- Job: join the left front rotor arm of a spraying drone to the frame, let it fold 124.5° rearward, and take its thrust when shut.
- Datum: centre of the closing face; x along the arm, y toward the fold, z up.
- Arm flange: 55 × 67 mm, bears at x = 0.
- Side beam: its face crosses the x axis at −84.4 mm, turned 34° from square. Four M6 × 30 screws come through the 20 mm beam, 21 mm ahead of and 15 mm behind that crossing, 22 mm up and down. A 30 mm hose hole lies 3 mm ahead.
- Hinge pin: 8 mm, crossing z = 0 at (8.14, 39), top leaning 10.5° toward the beam. The arm's knuckles fill 45.8 mm of it.
- Latch pin: 6 mm, upright at (6, −41); link cheeks 25.4 mm apart.
- A 28 mm cable sleeve ends at (−33, −38).
- Peak pulls: 3.6 kN at the lower knuckle, 2.2 kN at the latch.
- Wet, corrosive; 5,000 a year.

The block must be hollow for hose and cables, yet carry kilonewtons at two pins. I die-cast it in A380 as a box. The core draws out through the closing face, and the outer die parts at y = 0, so hinge ears and latch lugs thicken toward that plane.

Walls follow the load: 4 mm above and below, 5.5 mm behind the ears, 6.5 mm behind the latch lugs and 7.5 mm against the beam, where the M6 threads are.

Each ear is 7 mm thick with a 10 mm radius round the 8 mm pin. The lower one carries 3,600 N on 2 × 6 × 7 mm², or 43 MPa.

A 35 × 34 mm port in the front wall lets in the leads from the sleeve. The closing face and the ears are milled and both pin holes reamed, because they set the arm's angle and play.

The model, in CadQuery:

```python
"""Front hinge block left."""

import math
import cadquery as cq

HINGE_X = 255
FRONT_SWEEP = 34
DRAFT = 1
DIE_DRAFT = 1.5
PITCH = {2.5: 0.45, 3: 0.5, 4: 0.7, 5: 0.8, 6: 1, 8: 1.25}  # ISO 261 coarse
BLOCK_HALF_W, BLOCK_HALF_H, BLOCK_WALL, BLOCK_BACK = 28, 34, 4, 7.5
FRONT_TILT = 10.5
HINGE_PIN, HINGE_PIN_D, EAR_R = (8, 39), 8, 10
EAR_Z = (23, 30)
EAR_BACK = -43
EAR_WALL = 5.5
LATCH_WALL = 6.5  # behind the link's lugs
BLOCK_BOLTS, CABLE_HOLE = (18, 22), 30
SLEEVE_PORT = (-56, -21, -17, 17)
LINK_PIN = (6, -41)
LATCH_PIN_D = 6
LUG_Z = (7, 12)
BEAM_OUT = 185
BOTH = (1, -1)


def sin(angle):
    return math.sin(math.radians(angle))


def cos(angle):
    return math.cos(math.radians(angle))


def tan(angle):
    return math.tan(math.radians(angle))


def corners(u, v):
    return [(u, v), (-u, v), (-u, -v), (u, -v)]


def eye(centre, radius, foot, z):
    """Sketch at height z: a lug, round about centre, with tangents to the ends of its foot (anticlockwise)."""
    def touch(point, side):
        u, v = point[0] - centre[0], point[1] - centre[1]
        return math.degrees(math.atan2(v, u) + side * math.acos(radius / math.hypot(u, v)))

    start = touch(foot[-1], 1)
    span = (touch(foot[0], -1) - start) % 360
    arc = [(centre[0] + radius * cos(start + span * k / 2), centre[1] + radius * sin(start + span * k / 2)) for k in range(3)]
    return (
        cq.Workplane("XY", origin=(0, 0, z))
        .moveTo(*arc[0])
        .threePointArc(arc[1], arc[2])
        .polyline(foot, includeCurrent=True)
        .close()
    )


def lug(centre, radius, foot, z0, z1, y_tip):
    """A lug between two heights; it thickens from its tip toward the die's parting at y = 0."""
    grow = abs(y_tip) * tan(0.7)
    prism = eye(centre, radius, foot, z0 - 3).extrude(z1 - z0 + 6)
    wedge = (
        cq.Workplane("YZ", origin=(-100, 0, 0))
        .polyline([(0, z0 - grow), (1.1 * y_tip, z0 + grow / 10), (1.1 * y_tip, z1 - grow / 10), (0, z1 + grow)])
        .close()
        .extrude(200)
    )
    return prism.intersect(wedge)


def tilted(body, tilt):
    """Turns a body from upright to the hinge's pin."""
    return body.rotate((0, 0, 0), (0, 1, 0), -tilt)


def ear_foot(z, tilt):
    """The foot of an ear at height z on the pin; its underside starts at the closing face's edge."""
    u = z * tan(tilt) - 1
    return [(-22, 45), (-32, 29), (-33, 0), (u - 1, 0), (u, BLOCK_HALF_W - 0.2)]


def pairs(heights):
    return [heights, (-heights[1], -heights[0])]


def closing_face():
    """Points of the section of block and flange, drafted from the parting."""
    w, h = BLOCK_HALF_W, BLOCK_HALF_H
    edge = h - w * tan(DIE_DRAFT)
    half = [(-2.8, -h), (2.8, -h), (w - 3, -edge), (w, 3 - edge), (w, edge - 3), (w - 3, edge)]
    return half + [(-y, -z) for y, z in half]


def beam_face(sweep):
    """The side beam's outer face as the hinge sees it; z points out of the beam."""
    return cq.Plane(
        origin=(-(HINGE_X - BEAM_OUT) / cos(sweep), 0, 0),
        xDir=(-sin(sweep), cos(sweep), 0),
        normal=(cos(sweep), sin(sweep), 0),
    )


def beyond(plane, offset=0):
    """The space in front of a plane."""
    return cq.Workplane(plane).workplane(offset=offset).rect(400, 400).extrude(400)


def block_room(back):
    y0, y1 = LATCH_WALL - BLOCK_HALF_W, BLOCK_HALF_W - EAR_WALL
    h = BLOCK_HALF_H - BLOCK_WALL
    section = cq.Sketch().rect(2 * h, y1 - y0).vertices().fillet(4)
    room = cq.Workplane("ZY", origin=(2, (y0 + y1) / 2, 0)).placeSketch(section).extrude(130, taper=DRAFT)
    return room.intersect(beyond(back, BLOCK_BACK))


def sleeve_port():
    x0, x1, z0, z1 = SLEEVE_PORT
    section = cq.Sketch().rect(x1 - x0, z1 - z0).vertices().fillet(12)
    return (
        cq.Workplane("XZ", origin=((x0 + x1) / 2, -20, (z0 + z1) / 2))
        .placeSketch(section)
        .extrude(12, taper=-3)
    )


def tapped_hole(d, depth):
    """Cutter along z for a tapped hole; the thread is plain, at the major diameter."""
    r = d / 2
    core, end = r - PITCH[d] / 2, depth + 2 * PITCH[d]
    return (
        cq.Workplane("XZ")
        .polyline([(0, 0), (r, 0), (r, depth), (core, depth), (core, end), (0, end + 0.6 * core)])
        .close()
        .revolve(360, (0, 0, 0), (0, 1, 0))
        .val()
    )


def block_casting(back, tilt):
    hinge = cq.Workplane("YZ", origin=(2, 0, 0)).polyline(closing_face()).close().extrude(-130)
    hinge = hinge.intersect(
        cq.Workplane("XY", origin=(0, 0, -50))
        .polyline([(-140, -40), (0.2, -40), (0.9, 0), (0.2, 40), (-140, 40)])
        .close()
        .extrude(100)
    )
    for z0, z1 in pairs(EAR_Z):
        ear = lug(HINGE_PIN, EAR_R, ear_foot((z0 + z1) / 2, tilt), z0 - 0.3, z1 + 0.3, HINGE_PIN[1] + EAR_R)
        hinge = hinge.union(tilted(ear, tilt))
    link_foot = [(-1, -30), (-1, -26), (-21, -26), (-21, -29), (-13, -41)]
    for z0, z1 in pairs(LUG_Z):
        hinge = hinge.union(lug(LINK_PIN, 7, link_foot, z0, z1, LINK_PIN[1] - 7))
    for up in BOTH:
        hinge = hinge.cut(
            cq.Workplane("YZ", origin=(-130, 0, 0))
            .polyline([(30, up * 22), (30, up * 40), (17, up * 40)])
            .close()
            .extrude(130 + EAR_BACK)
        )
    return hinge.intersect(beyond(back)).cut(block_room(back)).cut(sleeve_port())


tilt = FRONT_TILT
back = beam_face(FRONT_SWEEP)

hinge = block_casting(back, tilt)

# machined faces
hinge = hinge.cut(
    cq.Workplane("XY", origin=(0, -BLOCK_HALF_W - 0.5, -40)).box(10, 2 * BLOCK_HALF_W + 1, 80, centered=False)
)
for z0, z1 in ((-EAR_Z[0], EAR_Z[0]), *pairs((EAR_Z[1], EAR_Z[1] + 5))):
    gap = cq.Workplane("XY", origin=(-40, BLOCK_HALF_W + 0.5, z0)).box(
        70, 60 - BLOCK_HALF_W - 0.5, z1 - z0, centered=False
    )
    hinge = hinge.cut(tilted(gap, tilt))

# bolts and cable hole, from the beam's face
bolt_hole = tapped_hole(6, 11)
for u, v in corners(*BLOCK_BOLTS):
    hinge = hinge.cut(bolt_hole.moved(cq.Location(back) * cq.Location((u - 3, v, 0))))
hinge = hinge.cut(cq.Workplane(back).center(-3, 0).circle(CABLE_HOLE / 2).extrude(BLOCK_BACK + 1))

# pin holes
hinge_pin = cq.Workplane("XY").center(*HINGE_PIN).circle(HINGE_PIN_D / 2).extrude(EAR_Z[1] + 3, both=True)
link_pin = cq.Workplane("XY").center(*LINK_PIN).circle(LATCH_PIN_D / 2).extrude(LUG_Z[1] + 3, both=True)
hinge = hinge.cut(tilted(hinge_pin, tilt)).cut(link_pin)

result = hinge
```
